Two freezing cylinders return refrigerant vapour to one vertical collecting fitting. The far cylinder needs a pipe to reach it.

Take the fitting's axis as x = 0, x toward the far cylinder, and z = 0 at the lower end of that cylinder's outlet.
- The fitting's side socket has a 10.2 mm bore. It opens at x = 18 and bottoms at x = 10, at z = -35 mm, facing the cylinder.
- The outlet is a copper tube, 8 mm outside, pointing straight down at x = 130 mm.
- The underside of the insulated box above is at z = 33 mm.
- Both ends lie in one upright plane.
- The fitting is still loose when the pipe is put in. Its top then slips 20 mm up over the near cylinder's outlet, which points straight down at x = 0 and also ends at z = 0.

The pipe carries cold R404A vapour and must hold 28 bar. It has to stay tight for the kiosk's life, with as few joints as possible. 180 a year.

Copper tube of 10 x 0.9 mm makes both connections by itself. Its outside enters the 10.2 mm socket, and its 8.2 mm bore slips over the 8 mm outlet, so two brazed joints are all there is and no extra fitting is needed. The pipe goes into the socket first, and then rises with the fitting onto the two outlets.

The path is an L: 120 mm along from the socket's floor, then 55 mm up. It is one piece with one bend, since an elbow would add two more joints. The bend has a 25 mm centre-line radius, 2.5 times the diameter, gentle enough for a plain tube bender.

That leaves 30 mm of straight tube in the upright leg, of which 20 mm laps the outlet. The end stops at z = 20, 13 mm below the box, so a torch can reach the joint. At 28 bar the wall sees 2.8 x 8.2 / (2 x 0.9) = 13 MPa, little for soft copper.

The part in build123d (millimetres):

```python
"""Suction branch. The origin is the middle of its end on the socket's floor, at x = 10, z = -35 in the brief; here the far cylinder lies toward -x."""

import math
from functools import cache
from build123d import *

BOTH = (-1, 1)
DOOR_Z = 140
DOOR_GAP = 2
SERVING = (319, 984.5, 260, 227)
TUBE = 40
FRAME_Z = DOOR_Z - DOOR_GAP
FLOOR_T = 3
FLOOR_TOP = FRAME_Z + TUBE + FLOOR_T
FREEZER_X = SERVING[0]
AXIS_Z = 1165
SPAN = 65  # each cylinder from the middle, and the gears' centre distance
CYLINDER_D = 80
COIL_TUBE = 8
COIL_PITCH = 13
COIL_TURNS = 20.5
COIL_Y = 245
COIL_TAIL = 105
COIL_R = (CYLINDER_D + COIL_TUBE) / 2 + 0.05
HOPPER_Z = 1374
CHILL_TUBE = 6
CHILL_X = (46, 88, 172, 214)
CHILL_Y = (255, 500, 540)
CHILL_PLATE_T, SOLDER = 0.8, 0.05
CHILL_Z = HOPPER_Z - CHILL_PLATE_T - SOLDER - CHILL_TUBE / 2
COMPRESSOR_Y = 400
SEPARATOR_X = 100
CONDENSER_Y = 930
HOPPER_UNIT_X = 770
HOPPER_UNIT_Y = 800
LINE_D, LINE_WALL, LINE_BEND, LINE_LAP, STUB_D = 10, 0.9, 25, 20, 8
SUCTION_TAIL_L = 135
HEADER_SEAT = 45
DISCHARGE_H, SUCTION_H, INLET, OUTLET = 360, 350, (-220, 40, 490), (-259, -30, 120)  # stub ends above the floor plate
VALVE_L, SOLENOID_L, DRIER_L, TEE_BODY, TEE_DROP = 70, 100, 110, 8, 35
CHILL_TAIL = 65
ELBOW_DROP = 55
ELBOW_L = 190
UNIT_STUBS = ((40, -45, 250, STUB_D), (-100, -45, 300, CHILL_TUBE))  # the ends of the hopper unit's suction and liquid stubs, which point back, and their diameters


def rounded_path(points, closed=False, radius=0):
    """Lines through the points, with an arc at each corner; a point is (place, radius) or takes the common radius."""
    points = [(Vector(p[0]), p[1]) if isinstance(p[0], tuple) else (Vector(p), radius) for p in points]
    turns = []
    for k, (p, r) in enumerate(points):
        if r and (closed or 0 < k < len(points) - 1):
            a, b = (points[k - 1][0] - p).normalized(), (points[(k + 1) % len(points)][0] - p).normalized()
            half = math.radians(a.get_angle(b)) / 2
            turns.append((p + a * (r / math.tan(half)), p + (a + b).normalized() * (r / math.sin(half) - r), p + b * (r / math.tan(half))))
        else:
            turns.append((p, None, p))
    edges = []
    for k, (start, middle, end) in enumerate(turns):
        if middle is not None:
            edges.append(Edge.make_three_point_arc(start, middle, end))
        following = turns[(k + 1) % len(turns)][0]
        if (closed or k < len(turns) - 1) and (following - end).length > 1e-6:
            edges.append(Edge.make_line(end, following))
    return Wire(edges)


def swept(path, d, wall=0, mode=Mode.ADD):
    """Rod or tube along a path."""
    start = Plane(path @ 0, z_dir=path % 0)
    sweep(Face(Wire.make_circle(d / 2, start), [Wire.make_circle(d / 2 - wall, start)] if wall else None), path, mode=mode)


CYLINDER_X = [FREEZER_X + s * SPAN for s in BOTH]
COIL_TAILS = [(x + s * COIL_R, COIL_Y + COIL_PITCH * COIL_TURNS * (s > 0)) for x in CYLINDER_X for s in BOTH]  # in, out, in, out
TAIL_Z = AXIS_Z - COIL_TAIL
SUCTION_X, SUCTION_Y = COIL_TAILS[3]
COMPRESSOR_X = SUCTION_X - SEPARATOR_X
ELBOWS = [(FREEZER_X + s * CHILL_X[2], CHILL_Y[1], CHILL_Z - CHILL_TAIL + LINE_LAP) for s in BOTH]
CHILL_IN, CHILL_OUT = [(x, y + ELBOW_L, z - ELBOW_DROP) for x, y, z in ELBOWS]
FEED_TEE = (COIL_TAILS[0][0] + SPAN, COIL_Y, TAIL_Z - VALVE_L - SOLENOID_L - TEE_DROP)
SUCTION_Z = TAIL_Z - HEADER_SEAT - SUCTION_TAIL_L
INLET_AT, OUTLET_AT = [(FREEZER_X + x, CONDENSER_Y + y, FLOOR_TOP + z - LINE_LAP) for x, y, z in (INLET, OUTLET)]
UNIT_IN, UNIT_OUT = [(HOPPER_UNIT_X + x, HOPPER_UNIT_Y + y - LINE_LAP, FLOOR_TOP + z) for x, y, z, _ in UNIT_STUBS]
LINES = {  # the first four slip over a stub at both ends, and both stubs point the same way
    "Discharge line": [(COMPRESSOR_X, COMPRESSOR_Y, FLOOR_TOP + DISCHARGE_H - LINE_LAP), (COMPRESSOR_X, COMPRESSOR_Y, 720), (INLET_AT[0], COMPRESSOR_Y, 720), (*INLET_AT[:2], 720), INLET_AT],
    "Liquid line": [OUTLET_AT, (*OUTLET_AT[:2], 1020), (OUTLET_AT[0], 340, 1020), (FEED_TEE[0], 340, 1020), (*FEED_TEE[:2], 1020), (*FEED_TEE[:2], FEED_TEE[2] + TEE_BODY + DRIER_L)],
    "Hopper suction line": [(CHILL_OUT[0], CHILL_OUT[1] - LINE_LAP, CHILL_OUT[2]), (CHILL_OUT[0], 800, CHILL_OUT[2]), (CHILL_OUT[0], 800, UNIT_IN[2]), (UNIT_IN[0], 800, UNIT_IN[2]), UNIT_IN],
    "Hopper liquid line": [(CHILL_IN[0], CHILL_IN[1] + VALVE_L - LINE_LAP, CHILL_IN[2]), (CHILL_IN[0], 830, CHILL_IN[2]), (570, 830, CHILL_IN[2]), (570, 830, UNIT_OUT[2]),
                           (UNIT_OUT[0], 830, UNIT_OUT[2]), UNIT_OUT],
    # the block is lowered into this one
    "Suction line": [(SUCTION_X, COMPRESSOR_Y, FLOOR_TOP + SUCTION_H - LINE_LAP), (SUCTION_X, COMPRESSOR_Y, SUCTION_Z - 35 - SUCTION_Y + COMPRESSOR_Y), (SUCTION_X, SUCTION_Y, SUCTION_Z - 35),
                     (SUCTION_X, SUCTION_Y, SUCTION_Z + LINE_LAP)],
    # these are brazed to the block before it is foamed
    "Branch line": [(TEE_BODY, 0, 0), (SPAN, 0, 0), (SPAN, 0, TEE_DROP + LINE_LAP)],
    "Suction branch": [(SUCTION_X - LINE_D, SUCTION_Y, TAIL_Z - TEE_DROP), (*COIL_TAILS[1], TAIL_Z - TEE_DROP), (*COIL_TAILS[1], TAIL_Z + LINE_LAP)],
    "Hopper elbow": [(0, 0, 0), (0, 0, -ELBOW_DROP), (0, ELBOW_L, -ELBOW_DROP)]}


def route(points, bend=LINE_BEND):
    """The middle line of a tube, from its own first end."""
    return rounded_path([tuple(Vector(p) - Vector(points[0])) for p in points], radius=bend)


def copper_line(name, d=LINE_D, bend=LINE_BEND):
    with BuildPart() as part:
        swept(route(LINES[name], bend), d, LINE_WALL)
    return part.part


@cache
def make_suction_branch():
    return copper_line("Suction branch")


result = make_suction_branch()
```
